Torches bolt to the end of our robot through this part, and are changed often. The tool side must follow ISO 9409-1-50-4-M6: boss 63, recess 31.5 H7, four M6 on a 50 mm circle, a 6 mm pin hole at 0°.

On the robot side it sits in an aluminium sleeve, in a recess 96 mm in diameter and 5 mm deep, with a 72 mm bore behind. The tool face must stand 15 mm above the recess's floor. The sleeve has M4 threads on an 85 mm circle at 50, 90, 130, 230, 270 and 310°, and a 3 mm pin at 70° that projects 4 mm. A round circuit board hangs from the part's inner face by three M3 screws on a 57 mm circle, at 30, 150 and 270°. All angles are seen from the tool's side.

Allow for 110 N m of tilt in any direction and 30 N m of twist. Spatter and water jets reach it (IP65). 400 a year.

Often-used M6 threads and a pin hole wear quickly in aluminium, so I choose C45 steel, turned, drilled and nickel plated.

The rim is 95.86 mm in diameter and 5 mm thick, flush with the sleeve, and the 63 mm boss rises to 15 mm. Six M4 screws hold it. Tilt towards 0° is left to four of them, each 27.3 mm from the middle line: 110 / (4 × 0.0273) = about 1,000 N each, which an M4 bears easily. Their heads sink into 2.4 mm counterbores, out of the tool's way. The 3 mm pin takes the twist, 30 / 0.0425 = 706 N, or 100 MPa in shear.

For the seal I turn a groove 2 mm wide and 1.15 mm deep in the inner face, for a 1.5 mm O-ring. It lies between the 72 mm bore and the screw holes, so water at a screw stays outside.

A pocket 36 mm wide and 6 mm deep in the inner face saves 48 g at the end of the arm. It leaves 3 mm of steel under the tool recess.

The part in build123d (millimetres):

```python
"""Tool flange."""

import math
from dataclasses import dataclass
from build123d import *

TOOL_FACE = 200
PITCH = {3: 0.5, 4: 0.7, 5: 0.8, 6: 1, 8: 1.25, 10: 1.5, 12: 0.75, 16: 1.5}  # ISO 261; M12 and M16 are the fine threads of panel fittings
CLEAR = {3: 3.4, 4: 4.5, 5: 5.5, 6: 6.6, 8: 9, 10: 11}  # ISO 273, medium
LEAD_IN = 0.4
MILLED_FIT = 0.14
O_RING = 1.5
O_RING_GROOVE = (2, 1.15)
REAR_SCREW_ANGLES = (90, 210, 330)
NOSE_END = -190
NOSE_LID = (96, 5)
NOSE_LID_SCREWS = 85
LID_O_RING, LID_RECESS, LID_POCKET = 74, 2.4, (36, 6)
TOOL_BOSS, TOOL_RECESS, TOOL_CIRCLE = 63, (31.5, 6), 50  # ISO 9409-1-50-4-M6
TOOL_BOARD_SCREWS = 57


def polar(d, angles):
    return [(d / 2 * math.cos(math.radians(a)), d / 2 * math.sin(math.radians(a))) for a in angles]


def circle_of(d, count, start=0.5):
    """Evenly spaced points, the first so many pitches from X."""
    return polar(d, [360 * (k + start) / count for k in range(count)])


@dataclass
class Holes:
    """Like holes that go down from the XY plane of `at`; kind is drill, tap, ream or flat."""
    at: Location
    points: list
    kind: str
    d: float
    depth: float
    blind: bool = False

    def cutters(self):
        steps = [(self.d, self.depth)]
        if self.blind:
            steps.append((self.d - PITCH[self.d], self.depth + 3 * PITCH[self.d]) if self.kind == "tap" else (round(self.d - 0.2, 1), self.depth + 1))
        return [self.at * Pos(x, y, -depth) * Solid.make_cylinder(d / 2, depth) for x, y in self.points for d, depth in steps]


def drill(patterns):
    add([cutter for holes in patterns for cutter in holes.cutters()], mode=Mode.SUBTRACT)


def stepped(start, *steps):
    """Points (r, z) along a row of steps (diameter, z at which it ends)."""
    ends = [start, *(z for _, z in steps)]
    return [(d / 2, z) for k, (d, _) in enumerate(steps) for z in ends[k:k + 2]]


def chamfered(profile, size):
    """An anticlockwise profile with its square outside corners broken."""
    out = []
    for a, b, c in zip(profile[-1:] + profile, profile, profile[1:] + profile[:1]):
        u, v = Vector(a) - Vector(b), Vector(c) - Vector(b)
        cut = min(size, 0.4 * u.length, 0.4 * v.length)
        square = cut and b[0] and abs(u.dot(v)) < 1e-6 and u.cross(v).Z < 0
        out += [tuple(Vector(b) + w.normalized() * cut)[:2] for w in (u, v)] if square else [b]
    return out


def half_section(outside, inside=None, edge=0, at=Location()):
    """The sketch to revolve between two rows of points (r, z), each with z rising."""
    inside = inside or [(0, outside[0][1]), (0, outside[-1][1])]
    return at * Face(Wire.make_polygon([(r, 0, z) for r, z in chamfered(outside + inside[::-1], edge)]))


def ring_section(bore, outside, z0, z1, edge=0):
    return half_section(stepped(z0, (outside, z1)), stepped(z0, (bore, z1)), edge)


LID_SEAT = NOSE_END + NOSE_LID[1]
LID_SCREWS = polar(NOSE_LID_SCREWS, (50, 90, 130, 230, 270, 310))
LID_DOWEL = polar(NOSE_LID_SCREWS, [70])
TOOL_HEIGHT = LID_SEAT + TOOL_FACE


def o_ring_groove(bore, top):
    middle, (width, depth) = bore + O_RING, O_RING_GROOVE
    return ring_section(middle - width, middle + width, top - depth, top)


def tool_flange_profile():
    return (stepped(0, (NOSE_LID[0] - MILLED_FIT, NOSE_LID[1]), (TOOL_BOSS, TOOL_HEIGHT)),
            [(0, 0), (0, TOOL_HEIGHT - TOOL_RECESS[1]), *stepped(TOOL_HEIGHT - TOOL_RECESS[1], (TOOL_RECESS[0], TOOL_HEIGHT))])


def tool_flange_holes():
    face, rim = Pos(0, 0, TOOL_HEIGHT), Pos(0, 0, NOSE_LID[1])
    return [Holes(face, circle_of(TOOL_CIRCLE, 4), "tap", 6, 8, blind=True), Holes(face, polar(TOOL_CIRCLE, [0]), "ream", 6, 6, blind=True),
            Holes(rim, LID_SCREWS, "flat", 8, LID_RECESS), Holes(rim * Pos(0, 0, -LID_RECESS), LID_SCREWS, "drill", CLEAR[4], NOSE_LID[1] - LID_RECESS), Holes(rim, LID_DOWEL, "ream", 3, NOSE_LID[1]),
            Holes(Rot(180, 0, 0), polar(TOOL_BOARD_SCREWS, REAR_SCREW_ANGLES), "tap", 3, 5.5, blind=True)]


with BuildPart() as flange:
    revolve(half_section(*tool_flange_profile(), LEAD_IN))
    revolve(o_ring_groove(LID_O_RING, O_RING_GROOVE[1]), mode=Mode.SUBTRACT)
    with BuildSketch():
        Circle(LID_POCKET[0] / 2)
    extrude(amount=LID_POCKET[1], mode=Mode.SUBTRACT)
    drill(tool_flange_holes())

result = flange.part
```
